We need a cover for the place where a motor's leads come up through the lid of a welding robot's rotating head. Take the centre of the lid's opening, on its top face, as datum. The opening is 34 mm across and 42 mm along the way the leads leave. They are about 11 mm thick, rise through it, turn, and leave roughly level, 24 mm above the lid. The lid is 4 mm steel and ends 26 mm past the datum on the exit side; the leads need cover for a further 50 mm. A separate flat plate stands across the back, 26 mm behind the datum. The cover is fixed to the lid for good and painted with it. Weld spatter falls from above. There is no load beyond a knock. 400 a year.

Spatter comes from above, so a roof and two sides are enough: an upturned channel. I cut it from 2 mm DC01 by laser and make two 90° bends of 2 mm inside radius. At 400 a year that needs no tool of its own, and the steel welds to the lid.

It is 48 mm wide and 48 high outside. The 44 mm inside leaves 5 mm on each side of the opening, and the leads' centre passes at half height. The length of 102 mm runs from the back plate to 50 mm past the lid's edge. Each side stands on the lid for 52 mm, which gives the welds their length. The overhang is open below, which I accept because spatter falls from above. There are no screw holes.

The model, in OpenSCAD:

```openscad
/* Cable hood, lying on its side: x is up from the lid's top face, y runs from the back plate the way the leads leave, and z goes across from the outer face of one side.
The centre of the lid's opening, the datum, is at x = 0, y = 26, z = 24. */

$fn = 96;

BEND_RADIUS = 2;
HOOD = 48;
HOOD_LONG = 102;
thickness = 2;
corner = 2;
eps = 0.01;

module oblong(x0, x1, y0, y1, radius) {
    translate([x0 + radius, y0 + radius])
        offset(r = radius)
            square([x1 - x0 - 2 * radius, y1 - y0 - 2 * radius]);
}

// The folded sheet in x and z, with its legs running out past x = 0
module section() {
    difference() {
        oblong(-10, HOOD, 0, HOOD, BEND_RADIUS + thickness);
        oblong(-20, HOOD - thickness, thickness, HOOD - thickness, BEND_RADIUS);
    }
}

intersection() {
    translate([0, HOOD_LONG + eps, 0])
        rotate([90, 0, 0])
            linear_extrude(HOOD_LONG + 2 * eps)
                section();

    // The ends of both legs, with their rounded corners
    translate([0, 0, -eps])
        linear_extrude(HOOD + 2 * eps)
            oblong(0, HOOD + 10, 0, HOOD_LONG, corner);
}
```
